Pressed on a small servo motor's shaft, this pinion drives the first wheel of the gear train at up to 23,500 rpm, reversing constantly, with 10.5 mN m at stall. The shaft is 1.5 across, knurled to 1.55, and ends 3.5 above the motor's face, from which a nose rises 1.0; the acetal wheel has 50 teeth of module 0.3, 25 degree pressure angle and -0.35 shift, stands 9.0 away and spans 1.3 to 3.2 above the same face. Motor and pinion enter the mesh endways from below, through a hole 4.5 across. The servo sells 20,000 a year and takes one.

A 9.0 centre distance at module 0.3 means 60 teeth in all, so the pinion has 10. The wheel's -0.35 shift is answered by +0.35 here, which thickens the small teeth at their roots.

Tooth force is low, 10.5 / 1.5 = 7 N, but each tooth meets the wheel at every turn. I use 42CrMo4 bar, already tempered, turned and hobbed. It needs no hardening afterwards that could move the bore.

The bore is 1.5, so the knurl bites by 0.05. Between it and the 2.46 root circle, 0.48 of steel remains. A lead-in at the lower end starts it on the shaft.

At 2.3 long it begins 0.2 above the motor's nose and ends flush with the shaft. The upper 0.3 is chamfered to find the wheel's teeth. The tips are 3.75 across, which passes the 4.5 hole.

The part in FreeCAD (millimetres):

```python
"""Motor pinion. Origin: on its axis at the lower end, 1.2 above the motor's face; z points away from the motor."""

import math
import FreeCAD as App
import Part
from FreeCAD import Vector

LEAD_IN = 0.3
MODULE = 0.3
TEETH = 10
SHIFT = 0.35
TIP = 3.75
BACKLASH = 0.03
PRESSURE_ANGLE = 25
MOTOR_PINION_H = 2.3
MOTOR_SHAFT_D = 1.5
Z = Vector(0, 0, 1)


def tan(degrees):
    return math.tan(math.radians(degrees))


def polar(radius, radians):
    return Vector(radius * math.cos(radians), radius * math.sin(radians), 0)


def teeth_sketch():
    """Involute teeth with round roots, the first one on +x."""
    pitch_r = MODULE * TEETH / 2
    base_r = pitch_r * math.cos(math.radians(PRESSURE_ANGLE))
    tip_r = TIP / 2
    root_r = pitch_r + (SHIFT - 1.25) * MODULE
    foot_r = max(base_r, root_r + 0.3 * MODULE)
    thickness = MODULE * (math.pi / 2 + 2 * SHIFT * tan(PRESSURE_ANGLE)) - BACKLASH
    step = 2 * math.pi / TEETH

    def roll(radius):
        return math.sqrt((radius / base_r) ** 2 - 1)

    def flank(middle, side):
        """Five points of the involute, for two arcs."""
        rolls = [roll(foot_r) + (roll(tip_r) - roll(foot_r)) * k / 4 for k in range(5)]
        at_base = thickness / (2 * pitch_r) + roll(pitch_r) - math.atan(roll(pitch_r))
        return [polar(base_r * math.hypot(1, t), middle + side * (at_base - t + math.atan(t))) for t in rolls]

    rising, falling = flank(0, -1), flank(0, 1)
    way = [*rising, Vector(tip_r, 0, 0), *falling[::-1], polar(root_r, step / 2), flank(step, -1)[0]]
    tooth = [Part.Arc(*way[k:k + 3]).toShape() for k in range(0, len(way) - 1, 2)]
    edges = [edge.rotated(Vector(), Z, 360 * k / TEETH) for k in range(TEETH) for edge in tooth]
    return Part.Face(Part.Wire(edges))


def seat(d, height):
    """The room of a round seat with a lead-in at its mouth."""
    r = d / 2
    outline = [(0, 0), (r + LEAD_IN * tan(30), 0), (r, LEAD_IN), (r, height), (0, height), (0, 0)]
    profile = Part.Face(Part.makePolygon([Vector(x, 0, z) for x, z in outline]))
    return profile.revolve(Vector(), Z, 360)


teeth = teeth_sketch().extrude(Vector(0, 0, MOTOR_PINION_H))

# A 45 degree cone bevels the upper ends of the teeth; its seam lies in a gap between them
top_r = TIP / 2 - LEAD_IN
blank = Part.makeCone(top_r + MOTOR_PINION_H, top_r, MOTOR_PINION_H).rotated(Vector(), Z, 180 / TEETH)

result = teeth.common(blank).cut(seat(MOTOR_SHAFT_D, MOTOR_PINION_H))
Part.show(result)
```
